- Half of a clamp that joins a crossbar to a leg in a drone's landing gear.
- Datum: where the two tubes' axes meet; x runs up the leg, y toward the bar. The joint splits in the plane of both axes.
- Leg: 19.05 mm tube, running through.
- Bar: 19.05 mm tube with a 1.6 mm wall, leaving at 80.2° to the leg. It ends 12.8 mm from the datum, and has a 4.8 mm hole in its wall 26 mm along, facing this half.
- Other half: takes 3.5 × 16 mm thread-forming screws at (17.2, 14.5), (−12.2, 14.5) and (0, −14.5) mm.
- Load: the bar pulls away with up to 350 N in a hard landing, and must not turn.
- Outdoors; eight per aircraft, so 2,400 a year.

Welding tubes at 80° would soften them and make the legs impossible to replace one by one, so the joint is clamped. At 2,400 a year a moulding pays, and glass-filled nylon is stiff enough to hold the screws' pull.

The shell is about 3 mm thick round both tubes. It grips about 43 mm of leg and reaches about 35 mm out along the bar. Its edge stands 0.2 mm back from the split, so the screws close it on the tubes before the halves can touch.

Friction alone might let the bar creep. A peg, 4.4 mm across and 2.5 mm long, therefore stands in the seat and enters the bar's hole. With a like peg in the other half, 350 N shears each at about 12 MPa. The pegs also stop the bar turning. Each screw has a 9 mm boss with a flat seat 5 mm above the split, and a 3.8 mm clearance hole. Everything draws straight off the core.

The model, in build123d:

```python
"""Tee cap."""

from math import acos, degrees, radians, sin, tan
from build123d import *

DRAFT = 1  # of moulded walls, degrees
TAPPING_CLEAR = 3.8
LEG_D = 19.05
LEG_X = 202
LEG_Y = 133
LEG_KNEE = 478
SKID_Y, SKID_Z, SKID_END = 219, 16.5, 385
TEE_R = 12.8
TEE_HALF = 21
TEE_BRANCH = 34
TEE_BOSS = 9
TEE_OFFSET = 14.5
TEE_SEAT = 5
PEG_AT = 26
PEG_D = 4.4
PEG_L = 2.5
CLAMP_GAP = 0.4
LOW = (Align.CENTER, Align.CENTER, Align.MIN)
SIDES = (-1, 1)


def outline(points, radius=0, plane=Plane.XY):
    """A polygon with rounded corners."""
    area = sum(a[0] * b[1] - b[0] * a[1] for a, b in zip(points, [*points[1:], points[0]]))
    with BuildSketch(plane) as sketch:
        Polygon(*(points if area > 0 else points[::-1]), align=None)
        if radius:
            fillet(sketch.vertices(), radius)
    return sketch.sketch


def slope(rise, angle=DRAFT):
    return rise * tan(radians(angle))


def drafted_hole(d, depth):
    """A moulded hole from z = 0 up, of that diameter halfway."""
    grown = slope(depth / 2, DRAFT * 0.6)
    Cone(d / 2 + grown, d / 2 - grown, depth, align=LOW, mode=Mode.SUBTRACT)


def on_leg(end, side, z):
    """The point of a leg's axis at that height."""
    part = (LEG_KNEE - z) / (LEG_KNEE - SKID_Z)
    return Vector(end * (LEG_X + (SKID_END - LEG_X) * part), side * (LEG_Y + (SKID_Y - LEG_Y) * part), z)


def up_leg(end, side):
    return (on_leg(end, side, LEG_KNEE) - on_leg(end, side, SKID_Z)).normalized()


TEE_ANGLE = degrees(acos(-up_leg(1, 1).Y))
TEE_SKEW = TEE_OFFSET / tan(radians(TEE_ANGLE))
TEE_SCREWS = [(TEE_SKEW + way * TEE_OFFSET / sin(radians(TEE_ANGLE)), TEE_OFFSET) for way in SIDES] + [(0, -TEE_OFFSET)]


def tee_skin(boss_h):
    """The leg runs along x, and the crossbar leaves toward +y."""
    with BuildPart() as skin:
        revolve(outline([(-TEE_HALF - 3, 0), (-TEE_HALF, TEE_R), (TEE_HALF, TEE_R), (TEE_HALF + 3, 0)]), Axis.X)
        branch = Plane.XY.rotated((0, 0, TEE_ANGLE))
        revolve(outline([(0, 0), (0, TEE_R - 0.2), (TEE_BRANCH, TEE_R - 0.2), (TEE_BRANCH + 3, 0)], plane=branch), Axis((0, 0, 0), branch.x_dir))
        with BuildSketch():
            with Locations(*TEE_SCREWS):
                Circle(TEE_BOSS / 2)
        extrude(amount=boss_h, taper=DRAFT)
        with BuildSketch(Plane.XY.offset(boss_h)):
            with Locations(*TEE_SCREWS):
                Circle(3.6)
        extrude(amount=TEE_R, taper=-DRAFT, mode=Mode.SUBTRACT)
        split(bisect_by=Plane.XY.offset(CLAMP_GAP / 2))
    return skin.part


boss_h = TEE_SEAT
hole = TAPPING_CLEAR

with BuildPart() as tee:
    add(tee_skin(boss_h))
    Cylinder(LEG_D / 2, 3 * TEE_HALF, rotation=(0, 90, 0), mode=Mode.SUBTRACT)
    with Locations(Rot(0, 0, TEE_ANGLE)):
        Cylinder(LEG_D / 2 - 0.01, 2 * TEE_BRANCH, rotation=(0, 90, 0), align=LOW, mode=Mode.SUBTRACT)
    with Locations(Rot(0, 0, TEE_ANGLE) * Pos(PEG_AT, 0, LEG_D / 2 - PEG_L)):
        Cone(PEG_D / 2 - slope(PEG_L + 1, 2 * DRAFT), PEG_D / 2, PEG_L + 1, align=LOW)
    with Locations(*TEE_SCREWS):
        drafted_hole(hole, boss_h)

result = tee.part
```
